The open end of a small oil cylinder needs a closure that guides and seals a chromed rod of 24.94 mm (25 nominal) and stops the piston with up to 8.8 kN at full stroke. Measured from the cylinder's base, the 40 mm bore widens to 42 at 66, where the piston must stop, and to 45 at 79, with a circlip groove starting at 83; oil enters from the side at 68 and must reach the rod side even when the piston is at its stop. The seals are a 25 × 33 × 5 mm rod seal, a 25 × 33 × 4 mm press-in wiper and a 38 × 2 mm O-ring; 1,200 closures are needed a year.

The rod slides directly in this piece, so it is phosphor bronze, with no separate bush. Outside, bore and seal grooves are turned in one chucking, which keeps them concentric; the wiper seat follows in a second.

A 44.8 mm flange from 79 to 83 rests on the cylinder's step under the circlip. Below it, a 41.94 mm land centres the gland and carries the O-ring groove.

The nose is 38 mm in the 42 mm bore, so oil from the port flows round it through a 2 mm gap. Its end at 66 is the piston's stop. On the ring between 25 and 37 mm, 8.8 kN gives 15 MPa.

The rod seal's groove lies from 70 to 76 and the wiper's seat from 79 to the top. Where the seal and O-ring grooves overlap, 2.95 mm of wall remains.

The model, in CadQuery:

```python
"""Gland."""

import cadquery as cq

LEAD_IN = 0.5
STROKE = 40  # of the piston
ROD_D = 25
SLIDE_PLAY = 0.06
PISTON_TOP = 26
GLAND_FOOT, GLAND_LAND, GLAND_SEAT, GLAND_TOP = PISTON_TOP + STROKE, 70.5, 79, 83
GLAND_NOSE_D, RELIEF_D, GLAND_D = 38, 42, 45  # the piston seal passes the upper port in the relief, untouched
GLAND_RING = (38.9, 73.3, 76)
ROD_SEAL, WIPER = (33, 70, 76), (33, 79, GLAND_TOP)


def groove(body, d, low, high):
    """Round a turned piece, down to the diameter d."""
    return body.cut(turn([(d / 2, low), (d, low), (d, high), (d / 2, high)]))


def turn(section):
    """Revolves a half section of (radius, z) about Z."""
    return cq.Workplane("XZ").polyline(section).close().revolve(360, (0, 0, 0), (0, 1, 0))


LAND_R = (RELIEF_D - SLIDE_PLAY) / 2
GLAND_SIDE = [(GLAND_NOSE_D / 2 - LEAD_IN, GLAND_FOOT), (GLAND_NOSE_D / 2, GLAND_FOOT + LEAD_IN), (GLAND_NOSE_D / 2, GLAND_LAND), (LAND_R - LEAD_IN, GLAND_LAND),
              (LAND_R, GLAND_LAND + LEAD_IN), (LAND_R, GLAND_SEAT), (GLAND_D / 2 - 0.1, GLAND_SEAT), (GLAND_D / 2 - 0.1, GLAND_TOP)]
GLAND_BORE = [(WIPER[0] / 2 + 0.3, GLAND_TOP), (WIPER[0] / 2, GLAND_TOP - 0.3), (WIPER[0] / 2, WIPER[1]), (ROD_D / 2, WIPER[1]), (ROD_D / 2, GLAND_FOOT)]

gland = turn(GLAND_SIDE + GLAND_BORE)
gland = groove(gland, *GLAND_RING)
rod_seal = cq.Workplane("XY", origin=(0, 0, ROD_SEAL[1])).circle(ROD_SEAL[0] / 2).extrude(ROD_SEAL[2] - ROD_SEAL[1])

result = gland.cut(rod_seal)
```
